Seals a cap to the end of a hollow vacuum housing. Datum: centre of the underside, y across, z up.

- Lies in a cap recess 1.6 deep: y = ±64.2, z = 0.8 to 65.2. Solid lands fill it where |y| > 52 below z = 8, and from |y| = 29.3 to 40.8 above z = 58.5.
- Hangs on the cap's pilot: 106.8 x 36.3, corners R8, centred at z = 33.75.
- Must enclose the housing's chamber, which reaches down to z = 3.5 where |y| < 38.5, up to z = 62.5 where |y| < 26.5, and out to |y| = 61 between z = 13.5 and 24.7; elsewhere it ends at |y| = 53 and z = 54, but at z = 51.5 under the upper screws' bosses, |y| = 26.5 to 37.5. Solid ridges 13 wide rise from the housing's floor to z = 16, at y = 0 and ±45. At the housing's end, the pilot's seat is milled 0.5 mm into the chamber's sides, the ridges and these bosses.
- Must stay inside 5.5 mm screw holes at (±32, 57) and (±57, 8), and inside open notches: |y| > 56.5 from z = 27.5 to 48.5, and |y| = 40.8 to 63.2 above z = 57.5.
- Four M5 screws close the joint, about 4 kN each.
- 60 kPa vacuum, -10 to 60 C, 1,600 a year.

A flat ring of 2 mm nitrile sheet suits a joint with this many corners, and one stroke of a steel-rule die cuts it. In the 1.6 mm recess it is squeezed by 20%. Sheet between 1.8 and 2.2 mm gives 11 to 27%, so normal stock will do.

The inner edge follows the pilot, which holds the ring in place while the cap goes on. Below the pilot the opening continues 86 mm wide, down to z = 5.1. That leaves a 4 mm web along the bottom, of which 2.4 mm bears on the housing's floor.

The outer edge passes inside all four screw holes, so the screws need no seals. It stays 0.3 mm from the recess's rim and from the notches. Beside the side notches the web narrows to 2.8 mm, and under the upper screws to 2.35 mm. Corners are rounded to 1 mm.

The part in FreeCAD (millimetres):

```python
"""End gasket, drawn flat: x here is the brief's y, y is its z, and z is the thickness. NBR of 50 Shore A. It hangs on the cap's pilot and passes inside the slots, screws and lands; 4 kN close it."""

import FreeCAD as App
import Part
from FreeCAD import Vector

width = 130
height = 66
edge_r = 1
wall = 3.5
slot_depth = 8.5
side_slot_z = 38
side_slot_w = 18.6  # the housing's side slots; the cap's notches are wider by notch_side at each side
row_y = 45
ridge_h = 16
cap_screw_hole = 5.5
upper_screw, lower_screw = (32, 57), (57, 8)
boss = 5.5  # metal round a screw's centre
gasket_t = 2
gasket_web, gasket_play, cap_rim = 4, 0.3, 0.8
notch_side = 1.2
upper_land = (29.3, 58.5)
pilot_play = 0.1
pilot_r = 8
mouth_cut = 0.5
top_slot_floor, side_slot_floor = height - slot_depth, width / 2 - slot_depth
side_notch_w = side_slot_w + 2 * notch_side
chamber_y = side_slot_floor - wall
mouth_w = 2 * (chamber_y + mouth_cut)
mouth_h = upper_screw[1] - boss - ridge_h + 2 * mouth_cut
pilot_z = ridge_h - mouth_cut + mouth_h / 2
pilot_w, pilot_h = mouth_w - 2 * pilot_play, mouth_h - 2 * pilot_play


def sharp(solid):
    """The upright edges of a solid that lie between two flat faces."""
    flat = [f for f in solid.Faces if isinstance(f.Surface, Part.Plane)]
    upright = [e for e in solid.Edges if e.BoundBox.ZLength > gasket_t / 2]
    return [e for e in upright if sum(any(e.isSame(other) for other in f.Edges) for f in flat) == 2]


def pilot():
    """The caps' pilot, as thick as the gasket."""
    block = Part.makeBox(pilot_w, pilot_h, gasket_t, Vector(-pilot_w / 2, pilot_z - pilot_h / 2, 0))
    return block.makeFillet(pilot_r, sharp(block))


edge, clear = cap_rim + gasket_play, cap_screw_hole / 2
side, foot, inboard = width / 2 - edge, row_y + gasket_web / 2, upper_land[0] - 2 * gasket_play
notch_y, notch_z = side_slot_floor - gasket_play, side_slot_z - side_notch_w / 2 - gasket_play
low, high, ceiling = lower_screw[1] + clear, upper_screw[1] - clear, top_slot_floor - gasket_play

half = [(foot, edge), (foot, low), (side, low), (side, notch_z), (notch_y, notch_z), (notch_y, ceiling),
        (upper_screw[0] + clear, ceiling), (upper_screw[0] + clear, high), (inboard, high), (inboard, height - edge)]
outline = half + [(-x, y) for x, y in reversed(half)]
profile = Part.makePolygon([Vector(x, y, 0) for x, y in outline + outline[:1]])
gasket = Part.Face(profile).extrude(Vector(0, 0, gasket_t))
gasket = gasket.cut(pilot())
# leaves the middle ridge's end free
gasket = gasket.cut(Part.makeBox(2 * (foot - gasket_web), ridge_h, gasket_t,
                                 Vector(-(foot - gasket_web), edge + gasket_web, 0)))
gasket = gasket.makeFillet(edge_r, sharp(gasket))

result = gasket
Part.show(result)
```
